In a flat outer-rotor motor for a knee exoskeleton, this part joins the magnet ring to the shaft. Six are needed a year. Heights are taken from the shaft's shoulder, on which it sits.

- Shaft: 8.006 mm, pressed in, with a 2 mm wide key standing 0.8 mm proud, from 0.5 to 6.5.
- Magnet ring: 85 mm bore, 88 mm outside, bonded, its upper end at 5.5. The air gap to the stator is 0.5 mm.
- A shaft seal for 15 mm runs at 1.5 to 1.9.
- The inner ring of a ball bearing, 10.5 mm outside, rests on it at 8; the outer ring must not be touched.
- Fixed parts below reach up to 3.5 and the lid above starts at 7.5, both outside a 16 mm diameter.
- Peak torque 3.2 N m, up to 1,500 rpm. Low mass matters, because the wearer swings it.

Only 4 mm is free between the fixed parts, so the hub is a thin disc from 4 to 6.5 mm. That leaves 0.5 mm below and 1 mm above.

The 0.5 mm air gap makes concentricity the main demand. Boss, bore and the 84.94 mm seat for the magnet ring are therefore turned in one chucking, from 7075. A lip of 88 mm, 1 mm thick, stops the ring at its height.

The boss is 15 mm across and doubles as the seal's running surface. Bare 7075 is too soft for that, as the rubber lip wears a groove in it. The boss is therefore hard-anodised, 0.03 mm thick, and polished to 15 mm, with the bore and the magnet ring's seat masked. Half of the coat grows outward, so the boss is turned to 14.97 mm first. Above the disc a 10.5 mm nose rises to 8 mm and meets only the bearing's inner ring. The bore is 7.985 mm for a press fit, with a keyway broached right through.

The nose is too weak for that fit. The keyway reaches 4.9 mm from the axis, which leaves 0.35 mm of wall in the nose and 0.25 mm at the corners. An interference of 0.021 mm would pull on it with about 170 N per millimetre of height, so up to 680 MPa, and 7075 yields at about 500 MPa. From 6.5 to 8 mm the bore is therefore opened to 8.2 mm, so that the shaft doesn't press on the nose. Above its lead-in the fit is still 6 mm long, as long as the key.

Six 24 mm holes on a 27.5 mm radius take out 6 × 452 mm² × 2.5 mm, or 19 g. They leave spokes 3.5 mm wide. Peak torque puts 3.2 N m / 27.5 mm = 116 N on all six together.

The model, in CadQuery:

```python
"""Rotor hub. The shaft's shoulder, from which the heights are taken, lies at z = 42."""

import cadquery as cq

LEAD_IN = 0.5
EDGE = 0.3
BEARING_PRESS = 0.015
REAR_BORE = 8
REAR_Z = 50
HUB_Z0 = 42
KEY_W = 2
ROTOR_D = 88
ROTOR_BORE = 85
ROTOR_Z1 = 47.5
HUB_BOSS, DISC_Z0, DISC_Z1, DISC_HOLE, DISC_HOLE_R, DISC_HOLES = 15, 46, 48.5, 24, 27.5, 6  # the boss as hard-anodised and polished
NOSE_BORE = 8.2  # clear of the shaft, as the keyway leaves the nose too thin for the press fit


def chamfered(profile):
    """(radius, z) corners of a turned section, given as (diameter, z) or (diameter, z, chamfer)."""
    points = [cq.Vector(p[0] / 2, p[1]) for p in profile]
    out = []
    for k, p in enumerate(points):
        size = profile[k][2] if len(profile[k]) > 2 else 0
        out += [p + (q - p).normalized() * size for q in (points[k - 1], points[(k + 1) % len(points)])] if size else [p]
    return [(p.x, p.y) for p in out]


HUB_PROFILE = [(REAR_BORE - BEARING_PRESS, HUB_Z0, LEAD_IN), (HUB_BOSS, HUB_Z0, LEAD_IN), (HUB_BOSS, DISC_Z0), (ROTOR_BORE - 0.06, DISC_Z0, EDGE), (ROTOR_BORE - 0.06, ROTOR_Z1), (ROTOR_D, ROTOR_Z1),
               (ROTOR_D, DISC_Z1, 0.2), (10.5, DISC_Z1), (10.5, REAR_Z), (NOSE_BORE, REAR_Z), (NOSE_BORE, DISC_Z1), (REAR_BORE - BEARING_PRESS, DISC_Z1)]
KEYWAY_TO = REAR_BORE / 2 + 0.9

hub = cq.Workplane("XZ").polyline(chamfered(HUB_PROFILE)).close().revolve(360, (0, 0), (0, 1))

disc_holes = (
    cq.Workplane("XY", origin=(0, 0, DISC_Z0))
    .polarArray(DISC_HOLE_R, 0, 360, DISC_HOLES)
    .circle(DISC_HOLE / 2)
    .extrude(DISC_Z1 - DISC_Z0)
)

keyway = cq.Workplane("XY", origin=(0, 0, HUB_Z0)).box(
    KEYWAY_TO, KEY_W, REAR_Z - HUB_Z0, centered=(False, True, False)
)

result = hub.cut(disc_holes).cut(keyway)
```
